Six push keys sit in a row under the screen of a field instrument, used outdoors and with gloves. With 8,000 instruments a year, 48,000 keys are needed.

Heights are from the top face of the circuit board:
- A tact switch 2.5 mm high stands under the middle of each key and clicks after about 0.25 mm.
- The panel's underside lies at 5 mm; the panel is 2.5 mm thick.
- Each key comes up through a slot with round ends, 12.9 × 6.9 mm. Slots are 19.7 mm apart.
- Nothing else holds the key: it must not fall out or rattle between panel and board, and must come back by itself.
- Total travel: 0.25 to 0.6 mm.

With only panel and board to hold it, the key has to be its own spring, so I press it in silicone. An oval of 12.5 × 6.5 mm passes the slot with 0.2 mm all round and stands 1.6 mm above the panel, enough to find with a glove.

Under the panel a flange of 14 × 7.6 mm keeps it from coming out. Two feet, 1.9 mm across and 4.1 mm long, reach from the flange to the board. They more than fill the height, and they are what gives when the key is pushed. At a modulus of 2.5 MPa they push back with roughly 3.2 N for each millimetre of squeeze.

Feet of 3.8 mm would just fill the height, with no squeeze at rest. If key and panel were each off by 0.1 mm, a key would sit 0.2 mm loose and could rattle. The extra 0.3 mm takes that up and leaves 0.1 mm of squeeze. At nominal sizes the feet hold the flange against the panel with about 1 N; a full push squeezes them by 0.85 mm, and they push back with about 2.7 N.

A stem 4 mm across ends 0.3 mm above the switch, so the key doesn't rest on it. With the switch's own 0.25 mm the travel is 0.55 mm. The mould parts on the flange's shoulder, which leaves the visible oval without a seam.

CAD program (CadQuery, mm):

```python
"""Key, upright as fitted, but with its feet not yet squeezed; the top face of the circuit board lies at z = 89."""

import cadquery as cq

SIDES = (1, -1)
WALL = 2.5
KEY_Z = 96.5
KEY_SIZE = (12.5, 6.5)
KEY_BOARD_Z = 87.4
SQUEEZE = 0.3  # of the feet at rest, so that the key can't rattle


key = (
    cq.Workplane("XY", origin=(0, 0, KEY_Z - WALL))
    .slot2D(*KEY_SIZE)
    .extrude(WALL + 1.6, taper=1)
    .faces(">Z")
    .edges()
    .fillet(0.7)
)

# a flange, two soft feet and a stem that ends 0.3 over the switch
flange, board = KEY_Z - WALL - 1.2, KEY_BOARD_Z + 1.6
under = cq.Plane(origin=(0, 0, flange), xDir=(1, 0, 0), normal=(0, 0, -1))
feet = (
    cq.Workplane(under)
    .pushPoints([(s * 5.6, 0) for s in SIDES])
    .circle(1.9 / 2)
    .extrude(flange - board + SQUEEZE, taper=1)
)
stem = cq.Workplane(under).circle(4 / 2).extrude(flange - (board + 2.8), taper=1)
key = (
    key.union(cq.Workplane("XY", origin=(0, 0, flange)).slot2D(14, 7.6).extrude(1.2))
    .union(feet)
    .union(stem)
)

result = key
```
